- Separates a robot's working space from the optics behind it, and carries a pressure gauge. It is wiped down with wet cloths.
- Datum: the instrument's centre plane, and heights from the floor.
- Cover from 910 mm up to at least 1550 mm, over at least 1100 mm of width. The top may lean back by up to 80 mm.
- It goes on from the front over a fixed bezel, 356 mm wide, from 935 to 1273 mm high.
- A hood, 368 mm wide outside, is joined to its front round that bezel, from 928 to 1340 mm.
- Fixing points: M4, at ±372 mm, 931 and 1330 mm high.
- Gauge: 114 mm body, 0.5 kg, 477 mm to the right at 1211 mm. Pressure port: M8, at 479 and 1128 mm.
- 12 a year.

This is a wide sheet held at only four points, with the gauge outboard of them. I use 2.66 mm stainless 304, laser-cut and bent once. Under its paint it will not rust where wiping wears an edge bare.

It is 1132 mm wide and starts at 905 mm. At 1343 mm it folds back by 13° and runs on for 255 mm, to 1592 mm. Everything above the upper screws is free, and the fold stiffens it: the top edge lies 57 mm behind the face, so the sheet cannot bow as a flat one would.

The opening is 364 × 353 mm. It clears the bezel by 4 mm at the sides and about 5 mm below, and its edge lies inside the hood's cheeks, which are welded on afterwards. The gauge's hole is 114.5 mm and the port's 8.3 mm. Three small M3 holes complete the sheet.

The model, in build123d:

```python
"""Shield."""

import math
from collections import namedtuple
from functools import cache
from build123d import *

X, Y, Z = Vector(1, 0, 0), Vector(0, 1, 0), Vector(0, 0, 1)
CUT = Mode.SUBTRACT
Thread = namedtuple("Thread", "pitch clear head sink key depth")
METRIC = {
    2.5: Thread(0.45, 2.9, 4.5, 5.5, 2, 6), 3: Thread(0.5, 3.4, 5.5, 6.35, 2.5, 8), 4: Thread(0.7, 4.5, 7, 8, 3, 10), 5: Thread(0.8, 5.5, 8.5, 9.5, 4, 12),
    6: Thread(1, 6.6, 10, 11, 5, 15), 8: Thread(1.25, 9, 13, 15, 6, 19), 10: Thread(1.5, 11, 16, 18, 8, 23),
    12: Thread(1.75, 13.5, 18, 20, 10, 26), 16: Thread(2, 17.5, 24, 26, 14, 30),
}


def at_y(y, points):
    return [Vector(a, y, b) for a, b in points]


def polar(r, degrees, a=0, b=0):
    return a + r * math.cos(math.radians(degrees)), b + r * math.sin(math.radians(degrees))


def facing(point, way):
    return Plane(Vector(point), z_dir=way).location


def spot(frame, point):
    return (frame * Pos(Vector(point))).position


def spots(frame, points):
    return [spot(frame, p) for p in points]


def heading(frame, way=Z):
    return spot(frame, way) - frame.position


def outline(*points):
    """A closed outline through (a, b) or (a, b, corner radius)."""
    nodes = []
    for k, p in enumerate(points):
        here = Vector(*p[:2])
        if len(p) < 3 or not p[2]:
            nodes.append([here])
            continue
        back, on = ((Vector(*q[:2]) - here).normalized() for q in (points[k - 1], points[(k + 1) % len(points)]))
        half = math.acos(back.dot(on)) / 2
        reach, sag = p[2] / math.tan(half), p[2] / math.sin(half) - p[2]
        nodes.append([here + back * reach, here + (back + on).normalized() * sag, here + on * reach])
    with BuildSketch() as sketch:
        with BuildLine():
            for node, after in zip(nodes, nodes[1:] + nodes[:1]):
                if len(node) == 3:
                    ThreePointArc(*node)
                if (node[-1] - after[0]).length > 1e-6:
                    Line(node[-1], after[0])
        make_face()
    return sketch.sketch


def rect(a0, a1, b0, b1, r=0):
    (a0, a1), (b0, b1) = sorted((a0, a1)), sorted((b0, b1))
    return outline((a0, b0, r), (a1, b0, r), (a1, b1, r), (a0, b1, r))


def folded(points, t, r):
    """The section of a bent sheet: points follow one face, and the metal lies to their left."""
    path = [Vector(*p) for p in points]
    ways = [(b - a).normalized() for a, b in zip(path, path[1:])]
    near, far = [], []
    for k, p in enumerate(path):
        a, b = ways[max(k - 1, 0)], ways[min(k, len(ways) - 1)]
        q = p + Z.cross(a + b) * (t / (1 + a.dot(b)))
        turn = a.cross(b).Z
        radii = (0, 0) if abs(turn) < 1e-9 else (r + t, r) if turn > 0 else (r, r + t)
        near.append((p.X, p.Y, radii[0]))
        far.append((q.X, q.Y, radii[1]))
    return outline(*near, *far[::-1])


def across(axis, at):
    """The plane square to an axis; its sketch axes are y z, x z or x y."""
    return Plane.YZ.offset(at) if axis == X else Plane.XZ.offset(-at) if axis == Y else Plane.XY.offset(at)


def prism(sketch, axis, start, end, mode=Mode.ADD):
    extrude(across(axis, min(start, end)) * sketch, amount=abs(end - start), dir=axis, mode=mode)


def turned(profile, points=((0, 0, 0),), way=Z, mode=Mode.ADD):
    """Revolves a (radius, height) profile about way, at each point."""
    solid = Solid.revolve((Plane.XZ * outline(*profile)).faces()[0], 360, Axis.Z)
    add([solid.moved(facing(p, way)) for p in points], mode=mode)


def ring(bore, d, z0, z1):
    return [(bore / 2, z0), (d / 2, z0), (d / 2, z1), (bore / 2, z1)]


def holes(points, way, d, depth):
    """Through holes or flat recesses; way points out of the face that they start on."""
    turned(ring(0, d, -depth, 0), points, way, CUT)


def clearance(points, way, size, depth, sink=0):
    """Holes for screws, counterbored by sink."""
    hole, bore = METRIC[size].clear / 2, METRIC[size].sink / 2
    turned([(0, 0), (0, -depth), (hole, -depth), *([(hole, -sink), (bore, -sink), (bore, 0)] if sink else [(hole, 0)])], points, way, CUT)


THICK_SHEET = 2.66
THICK_BEND = 2.7
SHIELD_HALF, SHIELD_Y, SHIELD_Z, FLAP_LENGTH, FLAP_LEAN, SHIELD_THICK = 566, 1572, (905, 1343), 255, 13, THICK_SHEET
SHIELD_BACK, SHIELD_SCREWS_X, SHIELD_SCREWS_Z = SHIELD_Y + SHIELD_THICK, (-372, 372), (931, 1327)
FLAP, FLAP_SCREWS = Pos(0, SHIELD_Y, SHIELD_Z[1]) * Rot(-FLAP_LEAN, 0, 0), [(x, 0, 196) for x in SHIELD_SCREWS_X]
HOOD_HALF = 184
HOOD_Z = (928, 1340)
HOOD_LIP = 1279
GAUGE_AT = (477, 1211)
GAUGE_BODY = 114
GAUGE_PORT = (479, 1128)
GAUGE_SCREW = (GAUGE_AT[0], 1305)


def shield_screws():
    return [(x, z) for x in SHIELD_SCREWS_X for z in (SHIELD_SCREWS_Z[0], SHIELD_SCREWS_Z[1] + 3)]


@cache
def make_shield():
    low, fold = SHIELD_Z
    with BuildPart() as shield:
        prism(folded([polar(FLAP_LENGTH, 90 - FLAP_LEAN, SHIELD_Y, fold), (SHIELD_Y, fold), (SHIELD_Y, low)], SHIELD_THICK, THICK_BEND), X, -SHIELD_HALF, SHIELD_HALF)
        fillet([e for e in shield.edges().filter_by(GeomType.LINE) if e.length < 3 and abs(e.center().Z - fold) > 100], 4)
        prism(rect(2 - HOOD_HALF, HOOD_HALF - 2, HOOD_Z[0] + 2, HOOD_LIP + 4, 3), Y, SHIELD_Y, SHIELD_BACK, CUT)
        clearance(at_y(SHIELD_Y, shield_screws()), -Y, 4, SHIELD_THICK)
        holes(at_y(SHIELD_Y, [GAUGE_AT]), -Y, GAUGE_BODY + 0.5, SHIELD_THICK)
        holes(at_y(SHIELD_Y, [GAUGE_PORT]), -Y, 8.3, SHIELD_THICK)
        clearance(at_y(SHIELD_Y, [GAUGE_SCREW]), -Y, 3, SHIELD_THICK)
        clearance(spots(FLAP, FLAP_SCREWS), heading(FLAP, -Y), 3, SHIELD_THICK)
    return shield.part


result = make_shield()
```
